We need a removable plug for the hand-release opening of a servomotor. A fitter takes it out with a common tool, perhaps a few times in the motor's life, and must not lose the seal.

Datum is the end face of the neck it screws into, with depth counted inward. The neck is 34 mm across and has an M25 x 1.5 thread, and around its mouth a seat 30 mm across and 1.5 deep for a 24 x 2 O-ring. The thread is usable to 12.5 mm depth. The motor's shaft turns inside: a hexagon 15 mm over its corners that comes to 4 mm below the datum. Nothing may touch it.

There is no load but the seal's squeeze. Protection is IP64, indoors with some oil mist. Quantity is 6,000 a year.

The part is round and small, so it is turned from 6061-T6 bar in one piece, with only a slot milled afterwards.

The head is 35 mm across and 6 mm thick, and covers the neck's face. Below it a 24.6 mm collar stretches the O-ring by 0.6 mm, so the ring stays on the cap when it comes off. The head closes the 1.5 mm seat and squeezes the ring by 0.5 mm.

A relief of 22.7 mm lets the threading tool run out. The thread then goes on to 11.5 mm depth, about five turns.

The inside is hollowed to 18 mm, which leaves 1.5 mm around the hexagon's corners. The floor lies 2 mm below the datum, 2 mm clear of the shaft's end. A slot 20 x 3 mm, 2.5 deep, takes a flat blade or a coin and leaves 5.5 mm of floor beneath it.

CAD program (CadQuery, mm):

```python
"""Rear cap."""

import cadquery as cq

CAP_D = 35
CAP_T = 6
CAP_EDGE = 1.2
CAP_THREAD = (25, 1.5, 11.5)  # M25 x 1.5
CAP_RELIEF = (22.7, 2.65)  # diameter and width
CAP_COLLAR = (24.6, 1.5)  # diameter and length: the ring is stretched on it, and comes off with the cap
CAP_BORE = 18
CAP_FLOOR = 2
CAP_SLOT = (20, 3, 2.5)  # length, width and depth


def half_section(*points):
    """A section to revolve about z: corners (diameter, z)."""
    return cq.Workplane("XZ").polyline([(d / 2, z) for d, z in points]).close()


thread, pitch, length = CAP_THREAD
relief, relief_w = CAP_RELIEF
collar, collar_l = CAP_COLLAR
cap = half_section(
    (0, CAP_T), (CAP_D - 2 * CAP_EDGE, CAP_T), (CAP_D, CAP_T - CAP_EDGE), (CAP_D, CAP_EDGE),
    (CAP_D - 2 * CAP_EDGE, 0), (collar, 0), (collar, -collar_l), (relief, -collar_l),
    (relief, -collar_l - relief_w), (thread, -collar_l - relief_w), (thread, 1 - length), (thread - 2, -length),
    (CAP_BORE, -length), (CAP_BORE, -CAP_FLOOR), (0, -CAP_FLOOR),
).revolve(360, (0, 0, 0), (0, 1, 0))
slot = cq.Workplane("XY").workplane(offset=CAP_T).slot2D(*CAP_SLOT[:2]).extrude(-CAP_SLOT[2])

result = cap.cut(slot)
```
